Design the larger gear of a spur pair that drives a robot's wheel. The smaller gear will be cut to match your teeth.

- Ratio 1.5 to 1, shafts parallel, 41.25 mm apart.
- It sits on a 17 h6 shaft seat 15 mm long, between a shoulder and a spacer. A 5 mm wide parallel key, 12 long with round ends, stands 2 mm out of the shaft.
- The greased chamber round it has a bore of 55.
- Wheel torque is 9 N m continuous and 22 N m at a sill, in both directions, at up to 230 rpm.
- The pair must not bind when the case warms up.
- 40 a year.

Centres and ratio fix the pitch diameter at 49.5 mm. Module 1.5 divides that into 33 whole teeth, with 22 on the partner; modules 1 and 2 don't. The tip diameter is 52.5, which leaves 1.25 mm all round in the chamber.

At 22 N m the tooth force is 22 / 0.02475 = 890 N. Over the full 15 mm of width the root sees about 110 MPa, which is mild, but the flanks see roughly 820 MPa of contact pressure. So the gear is 42CrMo4, hobbed, hardened and ground. Each tooth is 0.08 mm thin on the pitch circle to keep the mesh free when warm.

The bore has a broached keyway 5 wide and 2.3 deep. The key bears on 7 by 2 mm, so 185 MPa at peak, which the steel takes. Both mouths of the bore have a 0.5 mm chamfer for pushing it on.

The part in build123d (millimetres):

```python
"""Wheel gear."""

import math
from build123d import *

ON_FLOOR = (Align.CENTER, Align.CENTER, Align.MIN)
MODULE = 1.5
GEAR_TEETH = 33
BACKLASH = 0.08
GEAR_W = 15
SEAT_D = 17
KEY = 5
HUB_KEYWAY = 2.3
UP = (0, 0, 1)
DOWN = (0, 0, -1)
LEFT = (1, 0, 0)
BEHIND = (0, 1, 0)


def spot(origin, out=UP, across=None):
    """A place whose z points along out."""
    return Plane(origin, across or (BEHIND if abs(Vector(out).normalized().X) > 0.5 else LEFT), out).location


def lead_in(d, points, along, size=0.5):
    """Chamfers the mouths of bores in the part being built."""
    with Locations(*(spot(p, along) for p in points)):
        Cone(d / 2 + size, d / 2 - size, 2 * size, align=ON_FLOOR, mode=Mode.SUBTRACT)


def keyed_bore(d):
    """A bore with its DIN 6885 keyway on +x."""
    with BuildSketch() as bore:
        Circle(d / 2)
        Rectangle(d / 2 + HUB_KEYWAY, KEY, align=(Align.MIN, Align.CENTER))
    return bore.sketch


teeth = GEAR_TEETH
bore = SEAT_D

pitch = MODULE * teeth / 2
base, root, tip = pitch * math.cos(math.radians(20)), pitch - 1.25 * MODULE, pitch + MODULE
involute = lambda r: math.tan(a := math.acos(min(base / r, 1))) - a
half = lambda r: (math.pi * MODULE / 2 - BACKLASH) / (2 * pitch) + involute(pitch) - involute(r)
polar = lambda r, a: (r * math.cos(a), r * math.sin(a))
radii = [root + (tip - root) * k / 5 for k in range(6)]
with BuildPart() as gear:
    with BuildSketch():
        with BuildLine():
            for k in range(teeth):
                a, step = 2 * math.pi * k / teeth, 2 * math.pi / teeth
                Spline(*(polar(r, a - half(r)) for r in radii))
                ThreePointArc(polar(tip, a - half(tip)), polar(tip, a), polar(tip, a + half(tip)))
                Spline(*(polar(r, a + half(r)) for r in radii[::-1]))
                ThreePointArc(polar(root, a + half(root)), polar(root, a + step / 2), polar(root, a + step - half(root)))
        make_face()
        add(keyed_bore(bore), mode=Mode.SUBTRACT)
    extrude(amount=GEAR_W)
    lead_in(bore, [(0, 0)], UP)
    lead_in(bore, [(0, 0, GEAR_W)], DOWN)

result = gear.part
```
